At each end of a robot's slide, a rubber buffer catches the carriage. It needs a support inside the beam's open channel that passes the blow on to the beam's end block. Datum: the channel's floor, at its middle.

- Channel: 42 mm wide. Two M4 threads in its floor, 15 mm to each side, 6 mm from the end block's face. The floor is only 6 mm thick.
- End block: a flat face across the channel, but hollow for 32 mm in the middle.
- Buffer: 30 mm in diameter, with an M8 stud 10 mm long, its axis 21 mm above the floor.
- A belt's teeth run 38 mm above the floor.
- Load: 6 kN along the buffer's axis in a crash.
- Oil mist. There are two in each robot, so 400 a year.

Six kilonewtons would tear two M4 threads out of a 6 mm floor, so the end block has to take the blow. The support is a plain block, 41 mm wide, which laps the hollow by 4.5 mm on each side. Over its 36 mm height that makes 324 mm² of contact, at 19 MPa. The screws only keep it in place, and their 4.5 mm holes let it be pushed up against the end block before they are tightened.

Between those two strips it works as a short beam. At the M8 hole, 28 x 12 mm of section remains and sees about 50 MPa, which 6061-T6 carries easily.

It is milled from plate 12 mm thick, enough thread for the buffer's 10 mm stud. The height of 36 mm passes under the belt. The M4 screws go down through the full height from the upper edge, with their heads sunk 6.5 mm.

CAD program (CadQuery, mm):

```python
"""Buffer abutment."""

import cadquery as cq

CLEAR = {3: 3.4, 4: 4.5, 5: 5.5, 6: 6.6, 8: 9, 10: 11}
SINK = {3: 6, 4: 8, 5: 9, 6: 11, 8: 14}


def pair(half, middle=0):
    return (middle - half, middle + half)


HUB_Z = 992
HUB_H = 33
SADDLE_T = 15
SADDLE_Z = HUB_Z + HUB_H
BEAM_H = 80
BEAM_Z = SADDLE_Z + SADDLE_T
RAIL_Z = BEAM_Z + BEAM_H / 2
CHANNEL_FLOOR = -11
CHANNEL_Z = RAIL_Z + CHANNEL_FLOOR
ABUTMENT_L = 12
ABUTMENT_H = 36
ABUTMENT_SINK = 6.5
REACH_BUFFER_Z = 1090
ABUTMENT_Y = pair(15)


result = (
    cq.Workplane("XY")
    .box(ABUTMENT_L, 41, ABUTMENT_H, centered=(True, True, False))
    .faces(">X")
    .workplane(origin=(0, 0, REACH_BUFFER_Z - CHANNEL_Z))
    .hole(8)
    .faces(">Z")
    .workplane(origin=(0, 0, 0))
    .pushPoints([(0, y) for y in ABUTMENT_Y])
    .cboreHole(CLEAR[4], SINK[4], ABUTMENT_SINK)
)
```
